Two fans blow a cabinet's warm air up through the top of its frame, which also ties the uprights together and takes the lifting eyes. Design that top.

The frame is 600 x 500 mm, with a 40 x 40 mm upright under each corner. From the centre, with y to the rear:
- Fans: at (±110, 120), hanging below; 150 mm square, bore 145, hub 60, M4 screws on a square of 132 mm.
- M12 roof bolts, or lifting eyes in their place: (±243, ±194), with their nuts underneath.

A roof cap stands 30.5 mm above and keeps dripping water off. Gaskets press on the frame's outside, the door's 15 to 26 mm below the top face and the panels' 5 to 13 mm below it.

The cabinet weighs up to 300 kg. Four slings never share it evenly, so two opposite eyes must be able to lift it all, 1,472 N each. No 2.5 mm probe may reach the fans from above. 150 a year.

The sheet must breathe, seal at its edges and lift 300 kg. It is 2 mm DC01, laser cut and folded, then welded to the uprights and powder coated.

The air grids are cut straight into it, so the fans need no guard on top. Over each fan lie ten ring slots 2.4 mm wide, below the probe's 2.5, with webs of 2 mm and four spokes of 4 mm. At a mean radius of 51.5 mm they open 10 x 2π x 51.5 x 2.4, less 400 for the spokes, or about 7,400 mm². That is just over half of the fan's ring of 13,700 mm². The grids stop at the hub, where no air comes.

Between the uprights the edges are folded down 40 mm. These rims stiffen the sheet and give the gaskets a flat face.

The 13.5 mm bolt holes lie within 17 mm of the uprights in each direction, but still in open sheet, which alone is too weak for the lifting eyes. Held only at the rims, 56 mm away, the sheet would see about 1,472 / 2² = 370 MPa round a nut's 26 mm flange. The upright's corner relieves it, but even half of that is more than the 140 MPa at which DC01 may yield. So each hole has a 5 mm plate of S235 under the sheet, 70 x 70 mm and notched round the upright, welded to the upright and to both rims. It stands 3 mm off the rims, clear of their bends, and the welds fill the gap. Even if the upright's corner alone holds it, 23 mm from the bolt, the plate sees 1,472 x 23 / (96 x 5² / 6) = 85 MPa across the 96 mm that it measures there, well below its 235. The nut sits under the plate, so the designer of the roof bolts is asked for M12 x 55 instead of 50.

The model, in FreeCAD:

```python
"""Top pan."""

import math

import FreeCAD as App
import Part
from FreeCAD import Vector

SHEET = 2  # frame, door, panels, plinth, rails, shelves
CLEAR = {3: 3.4, 4: 4.5, 5: 5.5, 6: 6.6, 8: 9, 10: 11, 12: 13.5}
WIDTH = 600
DEPTH = 500
CORNER_BOLT = (243, 194)
POST = 40  # section of the uprights and rim of the pans
CORNER_PLATE, CORNER_PLATE_IN = (70, 5), 5  # side and thickness; in from the frame's outside, clear of the rims' bends
ROOF_FANS_AT = [(110, 120), (-110, 120)]
CABINET_FAN = dict(pitch=132, bore=145, hub=60)
VENT_SLOT = 2.4
GUARD_WEB = 2
Z = Vector(0, 0, 1)


def corners(x, y):
    return [(i * x, j * y) for i in (-1, 1) for j in (-1, 1)]


def pad(w, h, r, z):
    """Rounded rectangle, extruded between the heights z."""
    height = abs(z[1] - z[0])
    box = Part.makeBox(w, h, height, Vector(-w / 2, -h / 2, min(z)))
    return box.makeFillet(r, [e for e in box.Edges if e.BoundBox.ZLength > height / 2])


def drill(d, at, depth=SHEET):
    """Holes from the top face: through the sheet, or to a depth."""
    return [Part.makeCylinder(d / 2, depth, Vector(x, y, -depth)) for x, y in at]


def fold(reach, length, t, way):
    """Rim of sheet thickness t on the +x side, bent to an inside radius of t."""
    def point(x, z):
        return Vector(reach - x, -length / 2, way * z)

    def bend(r):
        middle = 2 * t - r * math.sqrt(0.5)
        return point(2 * t, 2 * t - r), point(middle, middle), point(2 * t - r, 2 * t)

    outer, inner = bend(2 * t), bend(t)
    section = Part.Wire([
        Part.makeLine(point(3 * t, 0), outer[0]),
        Part.Arc(*outer).toShape(),
        Part.makeLine(outer[2], point(0, POST)),
        Part.makeLine(point(0, POST), point(t, POST)),
        Part.makeLine(point(t, POST), inner[2]),
        Part.Arc(*inner[::-1]).toShape(),
        Part.makeLine(inner[0], point(3 * t, t)),
        Part.makeLine(point(3 * t, t), point(3 * t, 0)),
    ])
    return Part.Face(section).extrude(Vector(0, length, 0))


def guard_slots(fan, slot):
    """Ring slots over a fan."""
    def arc(r):
        half = math.pi / 4 - math.asin(GUARD_WEB / r)
        return [Vector(r * math.cos(a), r * math.sin(a), -SHEET) for a in (-half, 0, half)]

    slots = []
    r = fan["bore"] / 2
    while r > fan["hub"] / 2:
        outer, inner = arc(r), arc(r - slot)
        outline = Part.Wire([
            Part.Arc(*outer).toShape(),
            Part.makeLine(outer[2], inner[2]),
            Part.Arc(*inner[::-1]).toShape(),
            Part.makeLine(inner[0], outer[0]),
        ])
        quarter = Part.Face(outline).extrude(Vector(0, 0, SHEET))
        slots += [quarter.rotated(Vector(), Z, angle) for angle in (0, 90, 180, 270)]
        r -= slot + GUARD_WEB
    return slots


def fan_holes(fan):
    return corners(fan["pitch"] / 2, fan["pitch"] / 2)


def frame_pan(way):
    """The frame's floor (way 1) or top (way -1): its outer face on z = 0, a rim folded between each two uprights. The root gaps at the rims' ends are welded shut."""
    t = SHEET
    pan = pad(WIDTH, DEPTH, 2 * t, (0, way * t))
    rims = []
    for turn, reach, length in ((90, DEPTH / 2, WIDTH - 2 * POST), (0, WIDTH / 2, DEPTH - 2 * POST)):
        relief = Part.makeBox(3 * t, length, 2 * t, Vector(reach - 3 * t, -length / 2, -t))
        rim = fold(reach, length - t, t, way)
        for angle in (turn, turn + 180):
            pan = pan.cut(relief.rotated(Vector(), Z, angle))
            rims.append(rim.rotated(Vector(), Z, angle))
    return pan.multiFuse(rims).removeSplitter()


def corner_plates():
    """Plates of S235 under the bolt holes, notched round the uprights. The gaps to uprights and rims are welded."""
    side, t = CORNER_PLATE

    def squares(w):
        places = corners((WIDTH - w) / 2 - CORNER_PLATE_IN, (DEPTH - w) / 2 - CORNER_PLATE_IN)
        return [Part.makeBox(w, w, t, Vector(x - w / 2, y - w / 2, -SHEET - t)) for x, y in places]

    return [plate.cut(notch) for plate, notch in zip(squares(side), squares(POST + SHEET / 2 - CORNER_PLATE_IN))]


part = frame_pan(-1).multiFuse(corner_plates()).removeSplitter()
cuts = []
for at in ROOF_FANS_AT:
    cuts += [slot.translated(Vector(*at, 0)) for slot in guard_slots(CABINET_FAN, VENT_SLOT)]
    cuts += drill(CLEAR[4], [(at[0] + x, at[1] + y) for x, y in fan_holes(CABINET_FAN)])
cuts += drill(CLEAR[12], corners(*CORNER_BOLT), SHEET + CORNER_PLATE[1])  # roof bolts, or lifting eyes

result = part.cut(Part.makeCompound(cuts))
Part.show(result)
```
